- Drive axle of a palm-sized wheeled toy. 200,000 a year, indoor use.
- Datum: the toy's middle plane, left positive.
- From left to right it carries:
  - a free-running wheel, hub from 13.5 to 9.8, bore 2.6 mm; it must not come off;
  - a ratchet, 9.7 to 6.8, bore 1.94 mm, turning with the axle;
  - a plain bearing, 6.2 to 2.9, bore 2.1 mm;
  - a gear, 2.8 to −2.5, bore 1.54 mm, turning with the axle;
  - a plain bearing, −3.1 to −7.9, bore 1.7 mm;
  - a wheel, bore 1.24 mm from −8.1 to its closed end at −12.6, turning with the axle.
- All of them go on from the right end.
- Torque: 7 mNm with the motor stalled.
- A hand on the toy puts 19 N on each wheel, 12 mm from the middle.

Since everything goes on from one end, the axle steps down toward that end: 2.5, 2.0, 1.6 and 1.3 mm. Each bore passes clear over the smaller seats before it reaches its own. The shoulders at 9.7 and 2.8 stop the ratchet and the gear, and the tip stops the right wheel, so the presses need no setting.

A 3.8 mm head keeps the free wheel on. Head and falling steps are what cold heading makes from wire, fast and without chips, which suits 200,000 a year. Straight knurls under the three pressed parts carry the torque, since a smooth press in plastic slackens with time. They run from 9.2 to 7.2, from 2.3 to −2.0 and from −8.6 to −12.0, with crests 2.08, 1.68 and 1.38 mm across, which still pass through the bores that go over them. They are rolled before the axle is hardened, and their valleys sink as far below the seat as the crests rise. The ratchet's knurl is the shortest: 7 mNm is 7 N at its radius of 1 mm, and 24 ridges, 2 mm long and 0.04 mm deep in the plastic, press with under 4 MPa.

The hand load decides the steel. At the right bearing the axle is 1.3 mm thick, 4 mm from the wheel's middle: 19 × 4 = 76 N·mm on 0.216 mm³ gives 352 MPa. Inside the wheel the knurl's valleys leave 1.22 mm, 3.4 mm from the wheel's middle: 19 × 3.4 = 64.6 N·mm on 0.178 mm³ gives about 360 MPa. Boron steel 23MnB4, tempered to 34 HRC, yields at roughly 900 MPa and leaves room for knocks. The left side, 2.0 mm thick at its bearing, sees about 140 MPa.

The part in FreeCAD (millimetres):

```python
"""Axle."""

import math
import FreeCAD as App
import Part
from FreeCAD import Vector

RUN = 0.1
WHEEL_W = 3
TRACK = 24
AXLE_HEAD = (3.8, 0.8)
JOURNAL_D, RATCHET_SEAT_D, GEAR_SEAT_D, WHEEL_SEAT_D = 2.5, 2, 1.6, 1.3
WHEEL_X = (TRACK / 2 - WHEEL_W / 2, TRACK / 2 + WHEEL_W / 2)
HUB_X = 2.8
WHEEL_CAP = 0.9
ECCENTRIC_X = -8.1
RATCHET_X = (8.7, 9.7)


def headed_profile(tip, shank, head):
    """Half the section of a pointed wire along z, with its head on top. shank: from the tip on, each length's diameter, start and end."""
    first, neck = shank[0][0] / 2, shank[-1][2]
    r, top = head[0] / 2, neck + head[1]
    return [(0, tip), (first - 0.2, tip), *((d / 2, z) for d, *ends in shank for z in ends), (r, neck), (r, top - 0.2), (r - 0.2, top), (0, top)]


def headed(profile):
    points = [Vector(x, 0, z) for x, z in profile]
    face = Part.Face(Part.makePolygon(points + points[:1]))
    return face.revolve(Vector(0, 0, 0), Vector(0, 0, 1), 360)


POINT_L, AXLE_TIP = 0.35, WHEEL_CAP - WHEEL_X[1]
AXLE_SHANK = [(WHEEL_SEAT_D, AXLE_TIP + POINT_L, ECCENTRIC_X + RUN), (GEAR_SEAT_D, ECCENTRIC_X + 0.5, HUB_X),
              (RATCHET_SEAT_D, HUB_X, RATCHET_X[1]), (JOURNAL_D, RATCHET_X[1], WHEEL_X[1] + RUN)]
AXLE_PROFILE = headed_profile(AXLE_TIP, AXLE_SHANK, AXLE_HEAD)
# Straight knurls under the ratchet, the gear and the right wheel: each seat's diameter, start and end
KNURLS = [(RATCHET_SEAT_D, 7.2, 9.2), (GEAR_SEAT_D, -2, 2.3), (WHEEL_SEAT_D, -12, -8.6)]
KNURL_H, KNURL_RIDGES = 0.04, 24  # the crests rise so far above the seat, and the valleys sink as far below it


def make_axle():
    """Lies along z, with the toy's left at +z. Its head keeps the left wheel on. Every bore passes clear over the smaller seats before its own,
    and every pressed part has a stop. Knurls carry the torque."""
    axle = headed(AXLE_PROFILE)
    for d, start, end in KNURLS:  # each takes the place of a length of smooth seat
        axle = axle.cut(Part.makeCylinder(d, end - start, Vector(0, 0, start)))
        points = []
        for k in range(2 * KNURL_RIDGES):
            r, angle = d / 2 + KNURL_H * (-1) ** k, math.pi * k / KNURL_RIDGES
            points.append(Vector(r * math.cos(angle), r * math.sin(angle), start))
        knurl = Part.Face(Part.makePolygon(points + points[:1])).extrude(Vector(0, 0, end - start))
        axle = axle.fuse(knurl)
    return axle


result = make_axle()
Part.show(result)
```
